- Finger tab that unlocks a pulled-out server; slid 5 mm forward or rearward, it moves a flat rod.
- Datum: the tab's centre on the underside of a 1 mm steel web, x rearward.
- The web has two slots, 18.5 long and 4.2 wide, with corners of radius 1, centred at y ±4.6.
- The rod is 1.2 thick and 0.1 below the web. Its tooth spans x 12 to 16 and y 0 to 6.3.
- The rod pushes back with about 10 N.
- Room: 1 above the web, 3.6 below it, y −8 to 10.5; a fixed clip ends at x −18.
- It must go on by hand at assembly, and be easy to spot.
- 200,000 a year.

A green acetal moulding slides well on plated steel and can carry its own snaps.

Two legs, 7 long, stand in the slots and leave 5.2 of travel each way before they meet the slots' round corners; the rod's 5 and the play in the groove take 5.1. Their barbs hook 0.3 over the slots' inner edges and rise 0.7 above the web, inside the 1 mm there. A stiff leg would not pass the slot, so each stands on a bar 16 long and 1.6 wide, cut free by a slit on either side. Blades of the mould's core come up through these slits and form the barbs without slides.

The barbs' tips rise 0.5 over 0.4, or 51° from the web, so that the tab goes on by hand. Pushing a barb 0.3 aside takes about 12 N and leans its leg 5°, which leaves the tip at 46°; at a friction of 0.2 the push is 1.4 times those 12 N, so about 17 N seats a leg. With a hook of 0.4 and a slope of 30°, each leg would need well over 100 N, and its bar yields at about 30 N.

Two cross ribs leave a 4.2 groove for the 4 mm tooth, so the rod follows both ways with little lost motion. The plate is 1.4 thick and runs on under the rod. Four ribs, 0.5 high, give the finger grip. The whole tab reaches 3.35 below the web.

The model, in FreeCAD:

```python
"""Release tab. Snaps into the two slots of the inner web by barbs on springy bars; a groove takes the rod's tooth."""

import FreeCAD as App
import Part
from FreeCAD import Vector

T = 1
T_PLATE = 1.2
TAB_X = 132
TAB_SLOT = (18.5, 4.2)
TAB_SLOT_Y = 4.6
ROD_Y = (6.3, 10.6)
ROD_TOOTH = (144, 148)
SHELF_Y = 10.2


def patch(x0, x1, y0, y1, z, height, r=0):
    """A block between its edges, standing on z, with its upright corners rounded by r."""
    block = Part.makeBox(abs(x1 - x0), abs(y1 - y0), height, Vector(min(x0, x1), min(y0, y1), z))
    upright = [e for e in block.Edges if e.BoundBox.ZLength > height / 2]
    return block.makeFillet(r, upright) if r else block


floor, thick, edge = -T_PLATE - 0.25, 1.4, TAB_SLOT_Y - TAB_SLOT[1] / 2 + 0.1
tooth0, tooth1 = (x - TAB_X for x in ROD_TOOTH)

part = patch(-12, tooth1 + 2.5, -8, SHELF_Y, floor - thick, thick, 1.5)
for side in (-1, 1):
    for y in (edge - 1.2, edge + 1.6):
        part = part.cut(patch(-8, 8, side * y, side * (y + 1.2), floor - thick, thick, 0.5))

for x in (-11, tooth0 - 1.7, tooth1 + 0.1):
    part = part.fuse(patch(x, x + 1.6, -6.5, ROD_Y[0] - 0.3, floor, -floor - 0.1, 0.4))

for x in (-10.5, 9.5, 12.5, 15.5):   # grip ribs
    part = part.fuse(patch(x, x + 1, -6.5, 8.5, floor - thick - 0.5, 0.5))

profile = [(edge, floor), (edge + 1.6, floor), (edge + 1.6, T + 0.7), (edge, T + 0.7), (edge - 0.4, T + 0.2),
           (edge - 0.4, T + 0.1), (edge, T + 0.1), (edge, floor)]
barb = Part.Face(   # its steep tip lets the leg snap in by hand
    Part.makePolygon([Vector(-3.5, y, z) for y, z in profile])
).extrude(Vector(7, 0, 0))
part = part.fuse(barb).fuse(barb.mirror(Vector(0, 0, 0), Vector(0, 1, 0)))

result = part.removeSplitter()
Part.show(result)
```
